A small air piston needs a guide near each end to keep its steel rings, 9.5 mm across, from touching a polished 10 mm stainless bore. The guide sits in a groove 8 mm across and 1.8 mm wide, and has to get there over a shoulder of 9.5 mm. It slides at up to 400 mm/s on a trace of grease, from -10 to 60 °C, with only a few newtons of side load. At most 0.1 mm of the steel rings' clearance may be used up by the guide's play. Production is 20,000 a year.

Light load, little grease and a polished steel bore point to acetal: it slides well and springs back after being opened. A ring this small, 20,000 times a year, is moulded complete with its slit.

The outside is 9.8 mm, which leaves 0.1 mm of play on each side in the bore, the limit set. The steel rings have 0.25 mm, so the plastic touches first. The inside is 8 mm and sits on the groove's floor without adding play of its own.

The width is 1.6 mm in a 1.8 mm groove, so the ring stays free to settle. A 1 mm slit lets it open over the 9.5 mm shoulder and snap in, and gives the plastic somewhere to grow when warm. One outer edge has a 0.2 mm chamfer.

The model, in build123d:

```python
"""Piston wear ring."""

from build123d import *

BORE = 10
FINE_EDGE = 0.2  # on narrow lands and thin rings
RUNNING = 0.2  # play of a moulded wear ring on the tube
WEAR_GROOVE_D = 8
WEAR_W, WEAR_SLIT = 1.6, 1
UP = (Align.CENTER, Align.CENTER, Align.MIN)


def rim(builder, d, z):
    """The round edge of diameter d at height z."""
    return [e for e in builder.edges().filter_by(GeomType.CIRCLE) if abs(2 * e.radius - d) < 1e-4 and (e.arc_center - Vector(0, 0, z)).length < 1e-4]


def annulus(outside, inside, z=0):
    """A ring's outline at height z."""
    with BuildSketch(Plane.XY.offset(z)) as sketch:
        Circle(outside / 2)
        Circle(inside / 2, mode=Mode.SUBTRACT)
    return sketch.sketch


with BuildPart() as ring:
    extrude(annulus(BORE - RUNNING, WEAR_GROOVE_D), amount=WEAR_W)
    chamfer(rim(ring, BORE - RUNNING, WEAR_W), FINE_EDGE)
    with Locations((-BORE / 2, 0)):  # the slit lets it open over the piston end
        Box(BORE / 2, WEAR_SLIT, WEAR_W, align=UP, mode=Mode.SUBTRACT)

result = ring.part
```
